Thirty a year, two in each child's arm support: a link between the back mount and the next link, which lets the arm's mechanism follow the shoulder. One design should serve left and right.

The datum is the first pin; the second stands 60 mm away, and both are upright and 6 mm thick. At the first pin the link enters a fork with cheeks of 11 mm radius and 27.6 mm between its bushes. The fork's stop faces wait 60° off this link's middle line at both ends of the travel.

At the second pin it receives a lug 27.2 mm high and 7 mm in radius, with stop faces at 60° either side, 11.5 to 15.5 mm from the pin. That joint swings 60° each way. It has a screw with a 40 mm shoulder, in bushes 6 × 8 × 6 with flanges 12 × 1.

Tipping reaches 12 N m at the first pin, and the stops take 7.4 N m.

The neighbours settle the ends: a lug at the first pin, a fork at the second. The lug is 27.2 mm high, which leaves 0.4 mm of end play between the bushes, and the screw's shoulder is a push fit in all of it. The fork is 40 mm high, as long as its screw's shoulder, so that its lock nut seats on the screw and clamps no plastic.

Both ends widen into wings. They meet the neighbours' faces about 13 mm from the pin, where 7.4 N m is 570 N.

Between the ends is a closed box 12 mm thick with walls of 3.4 mm, because an arm that points forward twists this link. I print it in ABS with solid walls, on edge, so that the wings press along the layers. The hollow is gabled and needs no support.

The outline is symmetrical about its middle line, so the same piece turned over fits the other side. One jig reams the fork in line, and the lug.

The model, in CadQuery:

```python
"""Inner link."""

import math
import cadquery as cq

TRAVEL = (-60, 60)  # of the link hinge
PLAY = 0.5  # between printed faces that move
FIT = 0.2  # between printed faces that locate
LEAD_IN = 0.3
END_PLAY = 0.2
HINGE_BUSH = {"seat": 8, "length": 6, "flange": 12, "flange_t": 1}
HINGE_PIN_D = 6  # a low-head shoulder screw
RIM_CHAMFER = 0.8
INNER_L = 60
LINK_T = 12
LUG_R = 7
BACK_FORK_H, BACK_FORK_R = 40, 11  # the back hinge and the link hinge
WING_ANGLE, WING_TIP_R = 60, 1  # from the lug's middle line to each face
WING_R = 15.5
WING_RUN = 18
LINK_WALL, LINK_END, LINK_RIDGE = 3.4, 4, 2  # the link is a closed box, stiff against twisting
CHEEK = HINGE_BUSH["length"] + 2 * END_PLAY - PLAY  # the lug runs on the ends of the bushes
LINK_ROOT = BACK_FORK_R + PLAY


def polar(radius, angle):
    return radius * math.cos(math.radians(angle)), radius * math.sin(math.radians(angle))


def bore(diameter, depth):
    """A flat-bottomed bore with a lead-in."""
    r = diameter / 2
    return (
        cq.Workplane("XZ")
        .polyline([(0, -depth), (r, -depth), (r, -LEAD_IN), (r + LEAD_IN, 0), (0, 0)])
        .close()
        .revolve(360, (0, 0, 0), (0, 1, 0))
    )


def both_ends(tool, length):
    top = tool.translate((0, 0, length / 2))
    return top.union(top.mirror("XY"))


def bush_seat(bush, sunk, depth):
    """The bore for a flanged bush, and a recess in which its flange's face lies so far sunk."""
    floor = sunk + bush["flange_t"]
    return bore(bush["flange"] + 2 * FIT, floor).union(
        bore(bush["seat"], depth - floor).translate((0, 0, -floor))
    )


def wings(first, second, height):
    """The end of a piece that runs along X from a hinge's pin. Its stop faces lie at the two angles."""
    return (
        cq.Workplane("XY")
        .polyline([
            (0, 0),
            polar(WING_R, first),
            (WING_RUN, -LINK_T / 2),
            (WING_RUN, LINK_T / 2),
            polar(WING_R, second),
        ])
        .close()
        .extrude(height / 2, both=True)
        .edges("|Z and (>Y or <Y)")
        .fillet(WING_TIP_R)
    )


# The angles at which the fork's two faces meet the wings of the next link
low, high = TRAVEL[0] - WING_ANGLE, TRAVEL[1] + WING_ANGLE

# The lug's wings stand clear of the fork's cheeks, and so meet its faces only far from the pin
lug_wings = wings(-WING_ANGLE, WING_ANGLE, BACK_FORK_H).cut(
    cq.Workplane("XY").circle(BACK_FORK_R + PLAY).extrude(BACK_FORK_H, both=True)
)
fork_wings = (
    wings(high - 180, low + 180, BACK_FORK_H)
    .rotate((0, 0, 0), (0, 0, 1), 180)
    .translate((INNER_L, 0, 0))
)
body = (
    cq.Workplane("XY")
    .box(INNER_L - 2 * WING_RUN, LINK_T, BACK_FORK_H)
    .translate((INNER_L / 2, 0, 0))
    .union(lug_wings)
    .union(fork_wings)
    .union(
        cq.Workplane("XY", origin=(INNER_L, 0, 0))
        .circle(BACK_FORK_R)
        .extrude(BACK_FORK_H / 2, both=True)
    )
    .faces("|Z")
    .edges()
    .chamfer(RIM_CHAMFER)
)

# The tongue of an upright hinge. The screw's shoulder is a push fit in all of its height.
lug_height = BACK_FORK_H - 2 * (CHEEK + PLAY)
lug = (
    cq.Workplane("XY")
    .circle(LUG_R)
    .extrude(lug_height / 2, both=True)
    .union(
        cq.Workplane("XY").box(LINK_ROOT + 1, LINK_T, lug_height, centered=(False, True, True))
    )
    .faces("|Z")
    .edges()
    .chamfer(PLAY)
    .cut(both_ends(bore(HINGE_PIN_D, lug_height / 2), lug_height))
)

# What the next link's lug and wings sweep between the cheeks
room_h = BACK_FORK_H / 2 - CHEEK
fork_room = (
    cq.Workplane("XY")
    .lineTo(*polar(WING_R, low))
    .threePointArc(polar(WING_R, (low + high) / 2), polar(WING_R, high))
    .close()
    .extrude(room_h, both=True)
    .union(cq.Workplane("XY").circle(LUG_R + PLAY).extrude(room_h, both=True))
    .translate((INNER_L, 0, 0))
)
bush_seats = both_ends(
    bush_seat(HINGE_BUSH, END_PLAY, BACK_FORK_H / 2), BACK_FORK_H
).translate((INNER_L, 0, 0))

# The room inside the link. It is gabled, and prints without support.
start, end = LINK_ROOT + LINK_END, INNER_L - LINK_ROOT
x, z, ridge = LINK_T / 2 - LINK_WALL, BACK_FORK_H / 2 - LINK_WALL, LINK_RIDGE / 2
eaves = z - 1.5 * (x - ridge)
hollow = (
    cq.Workplane("YZ", origin=(start, 0, 0))
    .polyline([(-x, -z), (x, -z), (x, eaves), (ridge, z), (-ridge, z), (-x, eaves)])
    .close()
    .extrude(end - start)
)

# A lug at the origin and a fork at the far end. Turned over, it fits the other side.
result = body.union(lug).cut(fork_room).cut(bush_seats).cut(hollow)
```
